- Purpose: to keep a 4.5 t outdoor kiosk from shifting on its concrete foundation. The weight itself rests directly on the concrete.
- Datum: the upright outer face of the kiosk's base, and the base's underside.
- One M12 flange bolt, flange 26.6 mm across, enters the base 38 mm above the underside. The bracket lies flat against that face.
- The concrete beside the base may lie up to 20 mm lower than the underside. The bracket must still reach it with the bolt where it is.
- How the bracket is held to the concrete is still open; the foundation's drawing will settle it.
- Doors swing over the bracket, 128 mm above the underside.
- Wet ground, outdoors.
- 800 a year.

An angle does this job: one leg against the base, the other on the concrete. I cut it from 5 mm S235 and fold it once, with a 5 mm inside radius, 100 mm wide. It is painted against the wet.

The upright leg is 98 mm high, which stays under the doors. Its slot is 14 mm wide and runs from 28 to 68 mm. With the bolt fixed at 38 mm, the bracket can drop 61 - 38 = 23 mm, enough for the 20 mm asked, and rise 3 mm. The bolt's flange overlaps the slot by about 6 mm on each side, and its lower edge stays clear of the bend.

The foot reaches 40 mm out and has no holes. Its fixing isn't settled yet, and a plain foot can still be drilled or welded to suit the foundation. That must be decided before the first kiosk is set down.

The model, in build123d:

```python
"""Anchor bracket."""

import math
from build123d import *

CUT = Mode.SUBTRACT
BEND_R = 4
ANCHOR_Z = 38
ANCHOR_T = 5


def point(axis, u, v, level):
    return Vector({"X": (level, u, v), "Y": (u, level, v), "Z": (u, v, level)}[axis])


def rect(u0, u1, v0, v1, radius=0):
    return [(u0, v0, radius), (u1, v0, radius), (u1, v1, radius), (u0, v1, radius)]


def outline(axis, corners, level):
    """A closed sketch; a third number rounds that corner."""
    spots, ends, edges = [point(axis, c[0], c[1], level) for c in corners], [], []
    for k, (corner, p) in enumerate(zip(corners, spots)):
        radius = corner[2] if len(corner) > 2 else 0
        back, on = (spots[k - 1] - p).normalized(), (spots[(k + 1) % len(spots)] - p).normalized()
        half = math.radians(back.get_angle(on)) / 2
        ends.append((p + back * (radius / math.tan(half)), p + on * (radius / math.tan(half))))
        if radius:
            edges.append(Edge.make_three_point_arc(ends[k][0], p + (back + on).normalized() * (radius / math.sin(half) - radius), ends[k][1]))
    edges += [Edge.make_line(a[1], b[0]) for a, b in zip(ends, ends[1:] + ends[:1]) if (a[1] - b[0]).length > 1e-6]
    return Face(Wire.combine(edges)[0])


def prisms(axis, outlines, start, end, mode=Mode.ADD):
    extrude([outline(axis, corners, min(start, end)) for corners in outlines], amount=abs(end - start), dir=point(axis, 0, 0, 1), mode=mode)


def prism(axis, corners, start, end, mode=Mode.ADD):
    prisms(axis, [corners], start, end, mode)


def fold(axis, path, t, start, end, radius=None):
    """Bent sheet or bar, t thick to the left of path; a third number gives that bend an inside radius of its own."""
    usual = radius or max(BEND_R, t + 2 * (t >= 6))
    ways = [(Vector(b[:2]) - Vector(a[:2])).normalized() for a, b in zip(path, path[1:])]
    face, back = [], []
    for p, a, b in zip(path, ways[:1] + ways, ways + ways[-1:]):
        radius = p[2] if len(p) > 2 else usual
        turn, mitre = a.cross(b).Z, Vector(-a.Y - b.Y, a.X + b.X) * (t / (1 + a.dot(b)))
        radii = (0, 0) if abs(turn) < 1e-9 else (radius + t, radius) if turn > 0 else (radius, radius + t)
        face.append((*p[:2], radii[0]))
        back.append((p[0] + mitre.X, p[1] + mitre.Y, radii[1]))
    prism(axis, face + back[::-1], start, end)


with BuildPart() as piece:
    fold("X", [(-40, 0), (0, 0), (0, 98)], ANCHOR_T, -50, 50)
    prism("Y", rect(-7, 7, ANCHOR_Z - 10, 68, 7), -ANCHOR_T, 0, CUT)

result = piece.part
```
